Disposable tips are pushed onto 96 of these under a pipetting head, and air passes through each to its tip. Datum: underside of the cylinder block, z up.
- Block: threads M4 x 0.5, 6.5 mm deep, 9 mm apart. Each has a recess of 6.4 x 0.8 mm for a 4 x 1 mm O-ring. The piston above comes down to z = 6.4.
- Tip: bore 5.2 mm at the mouth, narrowing 0.07 mm per mm, made for a cone of 4.75 mm at its end. It is seated 6 mm deep.
- Tips never sit equally deep, yet each must seal and hold at about 7 N.
- A stripper plate lies against the block and slides down 13 mm. It is 7 mm thick over the middle four of the twelve columns, 6 mm over the next two on each side and 5 mm over the outer two, so that the tips start 32 at a time. Its holes are 6.2 mm, widened to 7.7 mm for the top 2.8 mm.
- Seating load: 1,000 N over all 96.
- With the stripper plate off, each must be replaceable singly from below.
- Wiped with 70% ethanol.
- 19,200 a year.

A bare cone grips only as hard as it was pushed. So an O-ring, in a groove 4.5 mm from the end, seals and holds the tip before the cone wedges. The groove's floor is 3.4 mm in diameter. There the tip's bore is 5.1 mm, which squeezes a 1 mm ring by 15%.

The nozzle reaches 20 mm below the block: 7 mm of stripper plate plus its 13 mm of travel. Where the plate is thinner it stops 1 or 2 mm short of the nozzle's end, but well past the O-ring, so the tip still drops. Above the 10 mm cone the body is 5.8 mm, 0.2 mm clear of the plate all round.

A 7.4 mm collar covers the O-ring recess and takes the push, 1,000 / 96 = 10.4 N, on metal. Collars 9 mm apart leave 1.6 mm, too little for a spanner, so a 2 mm hex key drives the nozzle from its open end. The socket is 3 mm deep and stops short of the groove, where the wall is only 0.65 mm.

Turned from stainless 316 with a 2.1 mm bore; the socket is broached.

CAD program (build123d, mm):

```python
"""Nozzle."""

from math import sqrt
from build123d import *

CUT = Mode.SUBTRACT
CONE_D, CONE_L, CONE_TAPER, CONE_LEAD = 4.75, 10, 0.07, 0.7  # tip cone 200
TIP_RING_Z, TIP_GROOVE = 4.5, (3.4, 1.3)  # an O-ring, squeezed 15%, seals and holds each tip at about 7 N before the cone wedges
NOZZLE_L, NOZZLE_D, NOZZLE_BORE, NOZZLE_KEY, COLLAR_D, COLLAR_H = 20, 5.8, 2.1, (2.05, 3), 7.4, 2.5
NOZZLE_M = 4
NOZZLE_STUD = 5.5
RELIEF, RELIEF_L = 0.7, 1.5  # undercut at the end of a stud's thread


def turned(*profile):
    """Revolves a closed profile of (diameter, z) about z."""
    with BuildSketch(Plane.XZ) as section:
        Polygon(*[(d / 2, z) for d, z in profile], align=None)
    revolve(section.sketch, Axis.Z)


def stud(m, length):
    """The profile of a threaded stud, from its shoulder on."""
    return [(m - RELIEF, 0), (m - RELIEF, RELIEF_L), (m, RELIEF_L), (m, length - 0.4), (m - 0.8, length)]


def make_ring(outer, bore, height):
    with BuildPart() as ring:
        turned((bore, 0), (outer, 0), (outer, height), (bore, height))
    return ring.part


cone_top = CONE_L - NOZZLE_L
with BuildPart() as nozzle:
    turned((NOZZLE_BORE, -NOZZLE_L), (CONE_D - 2 * CONE_LEAD, -NOZZLE_L), (CONE_D + CONE_TAPER * CONE_LEAD, CONE_LEAD - NOZZLE_L),
           (CONE_D + CONE_TAPER * CONE_L, cone_top), (NOZZLE_D, cone_top + 0.5),
           (NOZZLE_D, -COLLAR_H), (COLLAR_D, -COLLAR_H), (COLLAR_D, 0), *stud(NOZZLE_M, NOZZLE_STUD), (NOZZLE_BORE, NOZZLE_STUD))
    with Locations((0, 0, TIP_RING_Z - TIP_GROOVE[1] / 2 - NOZZLE_L)):
        add(make_ring(NOZZLE_D, *TIP_GROOVE), mode=CUT)
    with BuildSketch(Plane.XY.offset(-NOZZLE_L)):  # socket for a 2 mm hex key
        RegularPolygon(NOZZLE_KEY[0] / sqrt(3), 6)
    extrude(amount=NOZZLE_KEY[1], mode=CUT)

result = nozzle.part
```
